If a robot's elbow overruns, a polyurethane bumper must catch the forearm, and this block carries the bumper on the aluminium upper arm. The bumper's steel plate is 36 mm high and 30 wide, with two M5 screws 18 mm apart, one above the other. Its centre is 30 mm above the arm's face, and the worst blow is 22 kN along the face. The arm can offer M12 threads and 12 mm dowels, in a line behind the bumper. The block must come off for repair and go back to the same place. Each arm has one at either end of the elbow's travel: 600 a year.

The blow should not depend on friction under the screws, so a 12 mm dowel takes it alone: 22,000 N / 113 mm² = 195 MPa in shear, which a hardened pin bears. Its hole is reamed for a sliding fit, so the block lifts off and returns to its place along the blow. One pin does not hold its angle: the 13.5 mm screw holes let it turn by 2 degrees either way, which moves its front end 1.6 mm sideways. So a line is scribed on the arm along the block's side before it comes off, and the block is set to that line again before the screws are tightened.

Acting 30 mm up, the blow also tips the block with 660 N m. Two M12 screws, 20 mm before and behind the dowel, hold it down. With 76 mm of length the front one has a lever of 54 mm to the rear edge and could do it with about 12 kN.

Bright flat bar of 25.4 x 50.8 mm in S235 needs only sawing to length and its holes. The height backs the bumper's whole 36 mm; in width the plate overhangs by 2.3 mm a side. The two M5 threads in the end are 9 mm deep and stop short of the first screw hole.

CAD program (OpenSCAD, mm):

```openscad
// Stop dog.

$fn = 96;
eps = 0.01;

RUN_OUT = 3;  // pitches of drilled hole under a blind thread
DOWEL_D = 12;
REAM_SLIP = 0.03;
DOWEL_SLIP = DOWEL_D + REAM_SLIP;
BUMPER_HOLES = 18;  // from screw to screw

DOG_L = 76;
DOG_W = 25.4;
DOG_H = 50.8;
DOG_DOWEL_X = 42;
DOG_HOLES_D = 13.5;
DOG_HOLES_APART = 40;
DOG_BUMPER_Z = 30;
DOG_TAP_D = 5;
DOG_TAP_PITCH = 0.8;
DOG_TAP_DEPTH = 9;

// Through hole, up from the bottom face
module through_hole(d) {
    translate([0, 0, -eps])
        cylinder(d = d, h = DOG_H + 2 * eps);
}

// Blind tapped hole, down from the origin
module tapped_hole(d, pitch, depth) {
    r = d / 2;
    core = (d - pitch) / 2;
    end = -depth - RUN_OUT * pitch;
    rotate_extrude()
        polygon([
            [0, eps], [r, eps], [r, -depth], [core, -depth],
            [core, end], [0, end - 0.6 * core]
        ]);
}

difference() {
    translate([0, -DOG_W / 2, 0])
        cube([DOG_L, DOG_W, DOG_H]);

    for (side = [-1, 1])
        translate([DOG_DOWEL_X + side * DOG_HOLES_APART / 2, 0, 0])
            through_hole(DOG_HOLES_D);

    translate([DOG_DOWEL_X, 0, 0])
        through_hole(DOWEL_SLIP);

    for (side = [-1, 1])
        translate([0, 0, DOG_BUMPER_Z + side * BUMPER_HOLES / 2])
            rotate([0, -90, 0])
                tapped_hole(DOG_TAP_D, DOG_TAP_PITCH, DOG_TAP_DEPTH);
}
```
